One gear is to serve two drives of a ceiling-hung medical stand.

- Place A: it moves the carriage along a straight rack, module 3, 20° pressure angle, 22 mm wide. The rack's pitch line is 54 mm from the shaft's axis. Tooth force is 1,000 N rated and 1,600 N at peak.
- Place B: it drives a 78-tooth wheel of the same module, 20 mm wide, at 171 mm between centres and up to 760 rpm. The motor's brake can put 50 N m on the shaft.
- Both shafts are 24 mm in diameter, with an 8 x 7 mm parallel key, 18 mm long, whose top stands 15 mm from the axis. Each holds a 20 mm long hub between a shoulder and an end stop.
- The drives reverse often and must run with little play, indoors, with grease.
- Quantity: 400 a year.

Both places lead to the same tooth count: 2 x 54 / 3 = 36 on the rack, and 2 x 171 / 3 - 78 = 36 on the wheel. The gear is 20 mm wide, which fills the seat on both shafts and stays within the rack.

The key decides the material. At peak the rack asks 1,600 x 0.054 = 86 N m, or 7.2 kN at the shaft's surface. The key bears on about 3 x 10 mm of the hub, so the pressure is 240 MPa, which would crush mild steel. Place B's 50 N m is less. Hardened 42CrMo4 carries this and resists wear at 760 rpm.

The blank is turned, the keyway broached and the teeth hobbed; after hardening the bore is ground so that the teeth run true. The teeth are thinned by 0.2 mm for running play. The keyway's floor is 15.3 mm from the axis, 0.3 mm clear of the key. The gear stays a plain disc without a boss, as the shafts locate it on both sides.

The part in CadQuery (millimetres):

```python
"""Pinion."""

import math
import cadquery as cq

MODULE, GEAR_WIDTH, BACKLASH, GEAR_BORE = 3, 20, 0.2, 24
LARGE_PINION = 36
KEYS = {24: (8, 7, 4), 19: (6, 6, 3.5)}


def flat(radius, angle):
    return radius * math.cos(math.radians(angle)), radius * math.sin(math.radians(angle))


def key_top(bore):
    _, height, depth = KEYS[bore]
    return bore / 2 - depth + height


def keyed_bore(bore, width):
    """A bore with a DIN 6885 keyway."""
    keyway = cq.Workplane("XY").box(key_top(bore) + 0.3, KEYS[bore][0], width, centered=(False, True, False))
    return cq.Workplane("XY").circle(bore / 2).extrude(width).union(keyway)


def pitch_radius(teeth):
    return MODULE * teeth / 2


def tooth_angle(teeth, radius, backlash):
    """Half the angle that an involute tooth takes up at that radius."""
    pressure = math.radians(20)
    there = math.acos(min(pitch_radius(teeth) * math.cos(pressure) / radius, 1))
    return math.degrees(math.pi / 2 / teeth - backlash / MODULE / teeth + math.tan(pressure) - pressure - math.tan(there) + there)


def spur_gear(teeth, width):
    pitch = pitch_radius(teeth)
    root, tip = pitch - 1.25 * MODULE, pitch + MODULE
    base = max(pitch * math.cos(math.radians(20)), root + 0.4)

    def at(radius, side, middle=0):
        return flat(radius, middle + side * tooth_angle(teeth, radius, BACKLASH))

    profile = cq.Workplane("XY").moveTo(*at(root, -1))
    for k in range(teeth):
        middle = k * 360 / teeth
        if k > 0:
            profile = profile.lineTo(*at(root, -1, middle))
        profile = (
            profile.lineTo(*at(base, -1, middle))
            .threePointArc(at((base + pitch) / 2, -1, middle), at(pitch, -1, middle))
            .threePointArc(at((pitch + tip) / 2, -1, middle), at(tip, -1, middle))
            .threePointArc(at(tip, 0, middle), at(tip, 1, middle))
            .threePointArc(at((pitch + tip) / 2, 1, middle), at(pitch, 1, middle))
            .threePointArc(at((base + pitch) / 2, 1, middle), at(base, 1, middle))
            .lineTo(*at(root, 1, middle))
        )
    return profile.close().extrude(width)


teeth = LARGE_PINION
bore = GEAR_BORE
width = GEAR_WIDTH

result = spur_gear(teeth, width).cut(keyed_bore(bore, width))
```
